Each microscope has two of these, so 80 a year. It joins an objective's fine-focus ring to the carrier that slides above.

Datum: the objective's axis and the underside of the microscope's frame, z up. The frame's floor is 6 thick, with a slot 20.4 wide whose round ends stop the part's travel when its neck is 20 thick. Above the floor the carrier has a bore of 18, 10 deep. The carrier must not lift off the floor.

The focus ring has an M24 x 0.5 thread from z -19.5 to -13, then a spigot of 17.54 up to z -5 with an O-ring, 15 x 1.5, at z -8. It moves up and down by 1 mm, and its collar, 28 wide with its top at -21, should end the upward travel. Light needs 12 mm. The two objectives come as close as 40 apart.

The ring must turn without wandering, so thread and pilot have to share one axis. I turn the part from 6061 and cut both in one chucking.

The M24 thread runs from z -20 to -11. The collar meets the mouth at -20 after exactly 1 mm. Above the thread is a 17.6 pilot bore with 0.06 of play. It squeezes the O-ring by 0.2, and this drag holds the focus. A short cone leads the O-ring in. The bore ends at -3.5, half a millimetre beyond the ring's highest place.

A 20 mm neck passes the floor. Above it a spigot of 17.96, 9 long, is bonded into the carrier. The flange below stands 0.2 under the floor, so floor and flange together keep the carrier down while it slides.

The flange is 58 across, which would collide at 40 apart. Two flats bring it to 38 and leave 2 mm between neighbours. Black anodising keeps the light path dark.

The model, in CadQuery:

```python
"""Nosepiece."""

import cadquery as cq

SCOPE_FLOOR = 6
OBJECTIVE_Y = 20
NOSE_H = 25
TRIM = 1
TRIM_D = 24
TRIM_COLLAR = 4
TRIM_THREAD = 12
TRIM_SEAT = 17.6
TRIM_L = 20


def turned(profile):
    """Revolves corners (r, z) about z."""
    return cq.Workplane("XZ").polyline(profile).close().revolve(360, (0, 0, 0), (0, 1, 0))


mouth, step, floor = (z + TRIM - NOSE_H for z in (TRIM_COLLAR, TRIM_THREAD + 1, TRIM_L + 0.5))
nose = turned([
    (TRIM_D / 2, mouth), (18.5, mouth), (29, -12), (29, -0.2), (10, -0.2), (10, SCOPE_FLOOR),
    (8.98, SCOPE_FLOOR), (8.98, SCOPE_FLOOR + 8), (8.5, SCOPE_FLOOR + 9), (6, SCOPE_FLOOR + 9),
    (6, floor), (TRIM_SEAT / 2, floor), (TRIM_SEAT / 2, step + 0.8), (TRIM_SEAT / 2 + 0.5, step),
    (TRIM_D / 2, step),
])
nose = nose.intersect(cq.Workplane("XY").box(80, 2 * (OBJECTIVE_Y - 1), 80))

result = nose
```
